Can you do the first pinion of our anchor winch's gear train? It sits on the motor's shaft and turns a 64-tooth wheel at 4:1. The wheel has module 1, 20° teeth with a profile shift of −0.3, and its axis is 40.15 mm away.

Take the shoulder on the motor shaft, where its flat begins, as the datum. The shaft is 8 mm h6 with the flat 3 mm from the axis, and a retaining clip's face stands 10.2 mm out. The wheel's teeth lie from 1 to 9 mm, and the wheel shifts by up to 1 mm outward and 0.5 mm inward in use, and by up to 2 mm more inward as the brake's linings wear. The motor runs at up to 4,000 rpm either way and gives 1.3 N m at worst. Greased, but in salt air. 10,000 a year.

A ratio of 4:1 against 64 teeth gives 16 teeth. That is just below the 17 at which plain 20° teeth begin to be undercut, so the pinion gets a shift of +0.3, which also matches the wheel's −0.3.

It is pressed from steel powder, sintered and hardened, with a zinc flake coat. Straight teeth and a D-shaped bore come out of the press finished, so there is no key to cut. The bore is 8.1 mm with its flat at 3.05 mm, and slides on by hand. Between bore and tooth roots 3 mm of metal remain.

The 10 mm width covers the wheel's whole face when it shifts outward, and still about 6.5 of its 8 mm at worst once the linings are worn out. It leaves 0.2 mm before the clip. At 1.3 N m the teeth carry 1.3 / 0.008 = 163 N, about 20 N per mm of the wheel's face, and 25 N per mm on the 6.5 mm that still mesh once the linings are worn out.

CAD program (FreeCAD, mm):

```python
"""Motor pinion."""

from math import acos, cos, degrees, pi, radians, sin, sqrt, tan

import FreeCAD as App
import Part
from FreeCAD import Vector

FIRST = (1, 16, 64)
SHIFT, BACKLASH = 0.3, 0.15  # in modules
MOTOR_SHAFT = 8
MOTOR_FLAT = 3
PLAY = 0.1
MOTOR_PINION_W = 10


def polar(radius, angle):
    return Vector(radius * cos(radians(angle)), radius * sin(radians(angle)), 0)


def gear(stage, wheel):
    """The outline of a stage's pinion or wheel: 20 degree involute teeth, one on +x."""
    module, teeth, shift = stage[0], stage[1 + wheel], -SHIFT if wheel else SHIFT
    pitch, pressure = module * teeth / 2, radians(20)
    base, tip, root = pitch * cos(pressure), pitch + module * (1 + shift), pitch - module * (1.25 - shift)
    at_base = (pi / 2 + 2 * shift * tan(pressure) - BACKLASH / 2) / teeth + tan(pressure) - pressure
    start = max(base, root + module / 4)
    radii = [start + (tip - start) * f for f in (0, 0.1, 0.35, 0.65, 1)]
    flank = [(r, degrees(at_base - tan(acos(base / r)) + acos(base / r))) for r in radii]
    step = 360 / teeth
    outline = []
    for k in range(teeth):
        turn = k * step
        falling = [polar(r, turn + half) for r, half in flank]
        rising = [polar(r, turn + step - half) for r, half in flank]
        outline += [
            Part.Arc(polar(tip, turn - flank[-1][1]), polar(tip, turn), falling[4]),
            Part.Arc(falling[4], falling[3], falling[2]),
            Part.Arc(falling[2], falling[1], falling[0]),
            Part.Arc(falling[0], polar(root, turn + step / 2), rising[0]),
            Part.Arc(rising[0], rising[1], rising[2]),
            Part.Arc(rising[2], rising[3], rising[4]),
        ]
    return Part.Wire([arc.toShape() for arc in outline])


# slides on the motor's 8 h6 D shaft
bore_radius = (MOTOR_SHAFT + PLAY) / 2
flat = MOTOR_FLAT + PLAY / 2
half_flat = sqrt(bore_radius**2 - flat**2)
low, high = Vector(flat, -half_flat, 0), Vector(flat, half_flat, 0)
bore_outline = Part.Wire([
    Part.LineSegment(low, high).toShape(),
    Part.Arc(high, Vector(-bore_radius, 0, 0), low).toShape(),
])
bore = Part.Face(bore_outline).extrude(Vector(0, 0, MOTOR_PINION_W))

pinion = Part.Face(gear(FIRST, False)).extrude(Vector(0, 0, MOTOR_PINION_W)).cut(bore)

result = pinion
Part.show(result)
```
